A dark, glossy window on a robot's chest. Visitors touch it over a lit screen; behind it sit sensors that shouldn't show.

The robot faces -y; z is height from the floor. The panel closes a window in the torso's cover, from behind. The window runs from z 374 to 876, with half widths of 147 at the bottom and 117 at the top before its corners are rounded at 106. The cover is 3 mm thick. Its outside lies at y -151 at z 440, -140 at z 650 and -128 at z 805 on the centre line, and curves back to y -119 at x ±140, z 440.

A touch foil, 140 x 238, is laminated to the back round z 624. Glass inserts sit flush in the front: 20 mm ones at x -70, -13 and 13, z 486, and an 11 mm one at (0, 750). A 14 mm power key goes at (0, 836).

300 a year, wiped daily.

The panel must glow where the screen is and look black elsewhere, so I use smoked acrylic. Its curves are shallow, and drape forming over a simple tool suits 300 a year.

Its front follows the cover's inside with 0.22 mm for glue, so the joint is hidden behind the window's edge. The wall is 2.9 mm. The panel is 304 mm wide and starts at z 369, which gives at least 5 mm of bonded lap at the bottom and more at the sides. Toward the top, where the cover curves away, it is trimmed flat at y -90. That is an easy cut and nobody sees it.

Smoked sheet would dim the cameras, so their glass inserts get through holes: three of 20 mm and one of 11. The power key's hole is 14 mm. All are drilled square to the surface, so the inserts lie flush. The touch area has no holes.

Daily wiping is a weak spot: forming and drilling leave stress in acrylic, and alcohol then crazes it, first round the holes. So each panel is annealed after drilling, before foil and glue go on, and wiped with a soft cloth and mild soapy water, never with alcohol. The program's first line notes both. The robot's manual must give the cleaning rule too, since that is where its cleaners will look.

CAD program (CadQuery, mm):

```python
"""Chest panel. Anneal it after drilling, before foil and glue go on; clean it with mild soapy water, never with alcohol."""

import math
import cadquery as cq

RING = 32  # points round each section of a sculpted cover
TORSO_ROWS = [(246, 173, 141, 141, 2.9, 2.9), (272, 184, 151, 151, 2.9, 2.9), (330, 185, 153, 153, 2.9, 2.9), (440, 184, 151, 151, 2.9, 2.9),
              (540, 179, 146, 146, 2.9, 2.9), (650, 172, 140, 140, 2.9, 2.9), (750, 165, 133, 133, 2.9, 2.9), (805, 160, 128, 128, 2.9, 2.9),
              (857, 144, 114, 114, 2.8, 2.8), (882, 126, 98, 98, 2.7, 2.7), (894, 102, 78, 78, 2.5, 2.5), (898, 74, 52, 52, 2.4, 2.4)]
TORSO_WALL = 3
PANEL_BOND = 0.22
SCOOP, TORSO_DRAFT = [(163, 835), (164, 650), (185, 455)], 3  # the hollow behind each arm; draft at the side seams
DISH = [(157, 818), (155, 790), (161, 741)]  # the arched recess round each shoulder
WINDOW_LOW = 374
WINDOW_HALVES = (147, 117)
PANEL_LAP = 5
PANEL_BACK = -90
PANEL_WALL = 2.9
KEY_Z, KEY_D, CAMERA_Z, LENS_D = 836, 14, 750, 11
DEPTH_Z, DEPTH_EYES, DEPTH_EYE_D = 486, (-70, -13, 13), 20
UP = (0, 0, 1)


def sin(degrees):
    return math.sin(math.radians(degrees))


def cos(degrees):
    return math.cos(math.radians(degrees))


def tan(degrees):
    return math.tan(math.radians(degrees))


def hole(place, d, depth):
    """A cutter for a round hole from the workplane, against its normal."""
    return place.circle(d / 2).extrude(-depth)


def outline(wide, up, down, n, m):
    """RING points at even steps round a full oval, from its lowest point: n and m are 2 for an ellipse, more for a squarer one."""
    turns = [math.tau * k / 1440 for k in range(1441)]
    fine = [(wide * math.copysign(abs(math.sin(t)) ** (2 / n), math.sin(t)),
             -(down if math.cos(t) > 0 else up) * math.copysign(abs(math.cos(t)) ** (2 / m), math.cos(t))) for t in turns]
    run = [0]
    for a, b in zip(fine, fine[1:]):
        run.append(run[-1] + math.dist(a, b))
    points, i = [], 0
    for k in range(RING):
        s = run[-1] * k / RING
        while run[i + 1] <= s:
            i += 1
        points.append(tuple(a + (b - a) * (s - run[i]) / (run[i + 1] - run[i]) for a, b in zip(fine[i], fine[i + 1])))
    return points


def faired(rows, count):
    """Rows at even steps, on curves that pass through the given ones and never overshoot them."""
    steps = [math.hypot(b[0] - a[0], max(abs(v - u) for u, v in zip(a[1:4], b[1:4]))) for a, b in zip(rows, rows[1:])]
    rates = [[(v - u) / h for u, v in zip(a, b)] for a, b, h in zip(rows, rows[1:], steps)]
    slopes = [rates[0], *([2 * p * q / (p + q) if p * q > 0 else 0 for p, q in zip(a, b)] for a, b in zip(rates, rates[1:])), rates[-1]]
    out = []
    for i in range(count):
        s, k = i * sum(steps) / (count - 1), 0
        while k < len(steps) - 1 and s > steps[k]:
            s, k = s - steps[k], k + 1
        t, h = s / steps[k], steps[k]
        out.append([(1 + 2 * t) * (1 - t) ** 2 * a + t * (1 - t) ** 2 * h * p + t * t * (3 - 2 * t) * b + t * t * (t - 1) * h * q
                    for a, b, p, q in zip(rows[k], rows[k + 1], slopes[k], slopes[k + 1])])
    return out


def skin(rows, inset=0.0, count=30, draft=0):
    """A smooth solid through rows (height, half width, up, down, n, m), or the same a wall's thickness further in."""
    rows = [r for r in faired(rows, count) if min(r[1], (r[2] + r[3]) / 2) > 3 * inset]
    net = [[cq.Vector(u * (1 + v * tan(draft) / r[1]), v, r[0]) for u, v in outline(*r[1:])] for r in rows]
    sections = []
    for i, ring in enumerate(net):
        before, after = net[max(i - 1, 0)], net[min(i + 1, len(net) - 1)]
        points = [p - (ring[(j + 1) % RING] - ring[j - 1]).cross(after[j] - before[j]).normalized() * inset for j, p in enumerate(ring)]
        if i in (0, len(net) - 1):
            level = sum(q.z for q in points) / RING
            points = [cq.Vector(p.x, p.y, level) for p in points]
        edge = cq.Edge.makeSpline(points, periodic=True, parameters=list(range(RING + 1)))
        sections.append(cq.Wire.assembleEdges([edge]))
    return cq.Solid.makeLoft(sections)


def torso_body(inset=0):
    """The torso, with scoops and recesses as its front half has them; the back half is the same, turned round."""
    body = cq.Workplane(obj=skin(TORSO_ROWS, inset, count=44, draft=TORSO_DRAFT))
    for points in (SCOOP, DISH):
        arc = cq.Edge.makeThreePointArc(*(cq.Vector(x, z, 0) for x, z in points))
        x, z, _ = arc.arcCenter().toTuple()
        for s in (-1, 1):
            plane = cq.Plane((s * x, 0, z), UP, (s * sin(TORSO_DRAFT), cos(TORSO_DRAFT), 0))
            body = body.cut(cq.Workplane(plane).circle(arc.radius() + inset).extrude(450, both=True))
    return body


def on_torso(x, z):
    """The place on the torso's front at x and z, with its z along the surface's normal."""
    rows = faired(TORSO_ROWS, 400)

    def point(x, z):
        i = next(k for k, r in enumerate(rows) if r[0] > z)
        _, a, b, _, n, _ = (p + (q - p) * (z - rows[i - 1][0]) / (rows[i][0] - rows[i - 1][0]) for p, q in zip(rows[i - 1], rows[i]))
        low, high = -b, 0
        for _ in range(30):
            y = (low + high) / 2
            low, high = (y, high) if abs(x / (a + y * tan(TORSO_DRAFT))) ** n + abs(y / b) ** n > 1 else (low, y)
        return cq.Vector(x, y, z)
    return cq.Plane(point(x, z), normal=(point(x + 1, z) - point(x - 1, z)).cross(point(x, z + 2) - point(x, z - 2)))


KEY_PLACE, LENS_PLACE = (cq.Workplane(on_torso(0, z)).workplane(offset=-TORSO_WALL - PANEL_BOND) for z in (KEY_Z, CAMERA_Z))
DEPTH_PLACES = [cq.Workplane(on_torso(x, DEPTH_Z)).workplane(offset=-TORSO_WALL - PANEL_BOND) for x in DEPTH_EYES]

outside, inside = torso_body(TORSO_WALL + PANEL_BOND), torso_body(TORSO_WALL + PANEL_BOND + PANEL_WALL)
panel = (
    cq.Workplane("XY", origin=(0, PANEL_BACK - 50, WINDOW_LOW - PANEL_LAP))  # its edges lie behind the shell
    .box(2 * (WINDOW_HALVES[0] + PANEL_LAP), 100, 600, centered=(True, True, False))
    .intersect(outside)
    .cut(inside)
    .cut(hole(KEY_PLACE.workplane(offset=5), KEY_D, 15))
    .cut(hole(LENS_PLACE.workplane(offset=5), LENS_D, 15))
)
for place in DEPTH_PLACES:
    panel = panel.cut(hole(place.workplane(offset=5), DEPTH_EYE_D, 15))

result = panel
```
